Wiring and a tray motor under an instrument's frame plate need a floor and sides, on a chromatograph's warm lid; 600 a year. Places are from the tray's axis (x right, y back, mm), heights from the lid's bracket. The plate's underside lies at 28.2, and the motor at (-7, 51) hangs 23 below it. Four 8 mm posts with 5.5 spigots, which are 2.5 high and bear on the plate, screw up into it at (-27, 16), (16, 24), (-30, 112), (52, 112) and carry the instrument. A 14 post rises at (11, 99.5), and a hot 34 tube comes down at (38, 48). Six pegs with M3 studs hang at (45.3, -14), (59, 8), (-33, 43), (-34.5, 136), (55, 136), (3.5, 4). A dish closes the front of the top at 48.2, and a pedestal the back; the pedestal's skirt laps round the rim. The front takes a DE-9 socket, an M8 power socket and a switch for a 13.6 x 8.8 opening. Cooling air enters here.

The instrument's weight should pass from plate to posts in metal. So four wells rise from the floor to the plate, and each post clamps only a 2.5 mm web there, located by its spigot in a 5.7 mm hole. A wider well clears the 14 mm post.

PC-ABS stands the warm lid better than plain ABS. The bowl is moulded with 2.5 mm walls and 2° of draft, and everything but the front openings draws straight up or down. Those openings lie in sloping side faces; they are milled afterwards, which saves slides in the mould.

The floor stops 1 mm outside the hot tube, so plastic never touches it. At each peg a boss makes the floor 5 mm thick, enough for an M3 insert of that length. The front part of the floor is stepped up by 10 mm, and six slots of 11 x 2.5 mm in it let in air.

The part in FreeCAD (millimetres):

```python
"""Base housing. Its origin is on the tray's axis, 7.8 below the face of the lid's bracket."""

import math
import FreeCAD as App
import Part
from FreeCAD import Vector

wall = 2.5
vent_pitch = 7
base_bottom, prow_bottom, drum_bottom, base_top, base_draft = 8, 18, 40, 56, 2
base_left, base_right, base_back = -44.5, 66.5, 146.5
prow = [(-36.6, -31.6), (35.3, -49.3), (59.5, -22)]
plinth = [(-34.9, -22, 3), (48.3, -22, 6), (64.6, 7, 10), (64.6, 144.6, 6), (-42.6, 144.6, 6), (-42.6, 62)]
drum_x, drum_r = 4.5, 58.8
socket_z, signal_along, power_along, switch_along = 30.5, 29, 56.5, 16.5
signal_cutout = (20.5, 11.4)
signal_pitch = 25
jack_hole = 3.2
power_hole = 8.2  # DC socket with an M8 x 1 thread
switch_cutout = (13.6, 8.8)  # KCD11 rocker
pegs = [(45.3, -14), (59, 8), (-33, 43), (-34.5, 136), (55, 136)]
locating_peg = (3.5, 4)
peg_stud = 5
mount_posts = [(-27, 16), (16, 24), (-30, 112), (52, 112)]
mount_d = 8
mount_spigot_d = 5.5
bracket_post_at = (11, 99.5)
bracket_shank = (14, 31)
base_vent_at, base_vent_count, base_vent_size = (0, -29.5), 6, (11, 2.5)
needle_x, needle_y = 38, 48
deck_bottom = 36
inlet_guide_d = 34
inlet_floor_gap = 1
UP = Vector(0, 0, 1)


def slope(degrees):
    return math.tan(math.radians(degrees))


def outline(z, corners, inset=0):
    """A level wire through corners (x, y) or (x, y, radius), counterclockwise and convex, moved inward by inset."""
    points = [Vector(c[0], c[1], z) for c in corners]
    bends = []
    for i, c in enumerate(corners):
        before = (points[i] - points[i - 1]).normalize()
        after = (points[(i + 1) % len(points)] - points[i]).normalize()
        inward = UP.cross(before) + UP.cross(after)
        miter = inward * (1 / (1 + before.dot(after)))
        p = points[i] + miter * inset
        if len(c) == 3:
            r = c[2] - inset
            reach = r * math.tan(before.getAngle(after) / 2)
            middle = p + miter * r - inward.normalize() * r
            bends.append((p - before * reach, middle, p + after * reach))
        else:
            bends.append((p,))
    edges = []
    for i, bend in enumerate(bends):
        edges.append(Part.LineSegment(bends[i - 1][-1], bend[0]).toShape())
        if len(bend) == 3:
            edges.append(Part.Arc(*bend).toShape())
    return Part.Wire(edges)


def drafted(corners, top, bottom, inset=0):
    """A solid from top down to bottom that narrows by the base's draft."""
    narrowed = inset + (top - bottom) * slope(base_draft)
    return Part.makeLoft([outline(bottom, corners, narrowed), outline(top, corners, inset)], True, True)


def discs(z, d, height, points):
    return [Part.makeCylinder(d / 2, height, Vector(x, y, z)) for x, y in points]


def slot(x, y, z, length, width, height):
    """A slot along y."""
    r = width / 2
    a = length / 2 - r
    wire = Part.Wire([
        Part.Arc(Vector(x + r, y + a, z), Vector(x, y + a + r, z), Vector(x - r, y + a, z)).toShape(),
        Part.LineSegment(Vector(x - r, y + a, z), Vector(x - r, y - a, z)).toShape(),
        Part.Arc(Vector(x - r, y - a, z), Vector(x, y - a - r, z), Vector(x + r, y - a, z)).toShape(),
        Part.LineSegment(Vector(x + r, y - a, z), Vector(x + r, y + a, z)).toShape(),
    ])
    return Part.Face(wire).extrude(Vector(0, 0, height))


def base_face(first, along):
    """The placement of a socket on the prow's face that starts at corner number first."""
    a, b = Vector(*prow[first]), Vector(*prow[first + 1])
    run = (b - a).normalize()
    out = run.cross(UP)
    origin = a + run * along - out * ((base_top - socket_z) * slope(base_draft)) + UP * socket_z
    normal = (out - UP * slope(base_draft)).normalize()
    return App.Placement(origin, App.Rotation(run, normal.cross(run), normal, "ZXY"))


signal_face, power_face, switch_face = base_face(0, signal_along), base_face(0, power_along), base_face(1, switch_along)
jack_screws = [(u * signal_pitch / 2, 0) for u in (-1, 1)]
base_well = ((mount_d / 2 + 0.7, 0), (mount_d / 2 + 0.3, deck_bottom - wall - base_bottom))
post_well = ((bracket_shank[0] / 2 + 1, 0), (bracket_shank[0] / 2 + 0.7, deck_bottom - 0.5 - wall - base_bottom))


def base_body(inset=0):
    """Plinth, prow and drum as one stepped bowl; with an inset, the room inside it."""
    corners = [(*p, r) for p, r in zip(prow, (4, 4, 10))] + [(base_right, 6, 20), (base_right, base_back, 8), (base_left, base_back, 8), (base_left, 62)]
    body = drafted(corners, base_top, prow_bottom + inset, inset)
    foot = drafted(plinth, prow_bottom + inset, base_bottom + inset, inset)
    drum_height = base_top - drum_bottom - inset
    drum = Part.makeCone(drum_r - inset - drum_height * slope(base_draft), drum_r - inset, drum_height, Vector(drum_x, 0, drum_bottom + inset))
    body = body.fuse(foot).removeSplitter().fuse(drum).removeSplitter()
    # wells for the mount posts and the bracket's post
    wells = []
    for points, well in ((mount_posts, base_well), ([bracket_post_at], post_well)):
        (r0, _), (r1, depth) = well
        for x, y in points:
            wells.append(Part.makeCone(r0 + 0.8 * inset, r1 + 0.8 * inset, depth + inset, Vector(x, y, base_bottom)))
    return body.cut(wells)


def socket_cutouts():
    """The openings in the prow's two faces."""
    start, depth = -wall - 0.1, wall + 1.1

    def panel(size, r):
        u, v = size[0] / 2, size[1] / 2
        wire = outline(start, [(-u, -v, r), (u, -v, r), (u, v, r), (-u, v, r)])
        return Part.Face(wire).extrude(Vector(0, 0, depth))

    cutouts = [(signal_face, panel(signal_cutout, 3.3))]
    cutouts += [(signal_face, hole) for hole in discs(start, jack_hole, depth, jack_screws)]
    cutouts += [(power_face, hole) for hole in discs(start, power_hole, depth, [(0, 0)])]
    cutouts.append((switch_face, panel(switch_cutout, 0.8)))
    return [shape.transformed(face.toMatrix()) for face, shape in cutouts]


def base_moulding():
    housing = base_body().cut(base_body(wall))
    peg_height = peg_stud - 1
    studs = [Part.makeCone(4, 4 - peg_height * slope(1), peg_height, Vector(x, y, base_bottom + 1)) for x, y in pegs + [locating_peg]]
    housing = housing.fuse(studs).removeSplitter()
    housing = housing.cut(discs(base_bottom, 4, peg_stud, pegs + [locating_peg]))
    housing = housing.cut(discs(deck_bottom - wall, mount_spigot_d + 0.2, wall, mount_posts))
    housing = housing.cut(discs(deck_bottom - wall - 1, 2 * post_well[1][0], wall + 1, [bracket_post_at]))
    # the floor keeps clear of the metal chimney round the hot inlet
    housing = housing.cut(discs(base_bottom, inlet_guide_d + 2 * inlet_floor_gap, wall, [(needle_x, needle_y)]))
    # air inlets under the prow
    vents = [(base_vent_at[0] + k * vent_pitch, base_vent_at[1]) for k in range(base_vent_count)]
    return housing.cut([slot(x, y, prow_bottom, *base_vent_size, wall) for x, y in vents])


housing = base_moulding().cut(socket_cutouts())

result = housing.removeSplitter()
Part.show(result)
```
